This part ends a hydraulic leg in a ball, so that the leg can swing under a shaking table. Take the ball's centre as datum, z toward the leg.

The ball runs in greased bronze cups made for 100 mm. The retainer round it opens to 86 mm at z 31 and flares in a straight cone to 146 mm at z 42. The stud must swing 25° every way without touching it. The cavity below the ball ends at z -54.

The leg's end face lies at z 72 and is about 74 mm across. It has an M36 x 2 thread, 50 mm deep.

The leg pushes and pulls with 64 kN, reversing up to 100 times a second, and ball friction under that load adds about 320 N m. The leg's own shaking adds some side load. The joint between stud and leg must never open. Volume: 120 a year.

The neck decides this part: it must be thin enough to swing and thick enough for millions of reversals. I make it 48 mm. The pull gives 64,300 / 1,810 = 36 MPa and the friction about 30 MPa in bending; with side load and the notch effect I estimate a peak of 190 MPa. One cove of 10 mm radius runs from ball to collar.

The collar is 74 mm across and starts at z 59. At 25° its edge clears the retainer's cone by about 1 mm.

The material is 42CrMo4, turned. Ball and neck are induction-hardened and ground with one formed wheel, so the case runs on through the neck and ends in the thicker collar.

The M36 x 2 thread is tightened to 1,200 N m. That gives about 167 kN, 2.6 times the pull, so the shoulder stays shut. Two flats, 65 mm apart, take the spanner. A rounded undercut of 2 mm radius relieves the first threads.

The part in CadQuery (millimetres):

```python
"""Ball stud. At 64.3 kN, with friction and side load, the neck sees about 190 MPa. The case runs on through it and ends in the collar"""

import math
import cadquery as cq

LEAD = 0.5
BALL_D = 100
NECK_D, NECK_R, COLLAR_D, COLLAR_AF, SHOULDER = 48, 10, 74, 65, 72
STUD_END, STUD_M, STUD_P, UNDERCUT_R, UNDERCUT_L = 118, 36, 2, 2, 8


def on_ball(z, d=BALL_D):
    return math.sqrt(d * d / 4 - z * z)


NECK_CENTRE = cq.Vector(NECK_D / 2 + NECK_R, on_ball(NECK_D / 2 + NECK_R, BALL_D + 2 * NECK_R))  # radius, z
COLLAR_AT = NECK_CENTRE.y + NECK_R

pole = 2 - BALL_D / 2
blend = NECK_CENTRE.normalized() * (BALL_D / 2)

stud = (
    cq.Workplane("XZ")
    .moveTo(0, pole)
    .lineTo(on_ball(pole), pole)
    # The ball, and the one cove that blends it into the collar.
    .threePointArc((BALL_D / 2, 0), (blend.x, blend.y))
    .radiusArc((NECK_CENTRE.x, COLLAR_AT), NECK_R)
    .lineTo(COLLAR_D / 2, COLLAR_AT)
    .lineTo(COLLAR_D / 2, SHOULDER - LEAD)
    .lineTo(COLLAR_D / 2 - LEAD, SHOULDER)
    .lineTo(STUD_M / 2, SHOULDER)
    .radiusArc((STUD_M / 2 - UNDERCUT_R, SHOULDER + UNDERCUT_R), UNDERCUT_R)
    .lineTo(STUD_M / 2 - UNDERCUT_R, SHOULDER + UNDERCUT_L - UNDERCUT_R)
    .radiusArc((STUD_M / 2, SHOULDER + UNDERCUT_L), UNDERCUT_R)
    .lineTo(STUD_M / 2, STUD_END - STUD_P)
    .lineTo(STUD_M / 2 - STUD_P, STUD_END)
    .lineTo(0, STUD_END)
    .close()
    .revolve(360, (0, 0, 0), (0, 1, 0))
)

flats = (
    cq.Workplane("XY", origin=(0, 0, NECK_CENTRE.y))
    .rarray(COLLAR_AF + COLLAR_D, 1, 2, 1)
    .rect(COLLAR_D, COLLAR_D)
    .extrude(STUD_END)
)

result = stud.cut(flats)
```
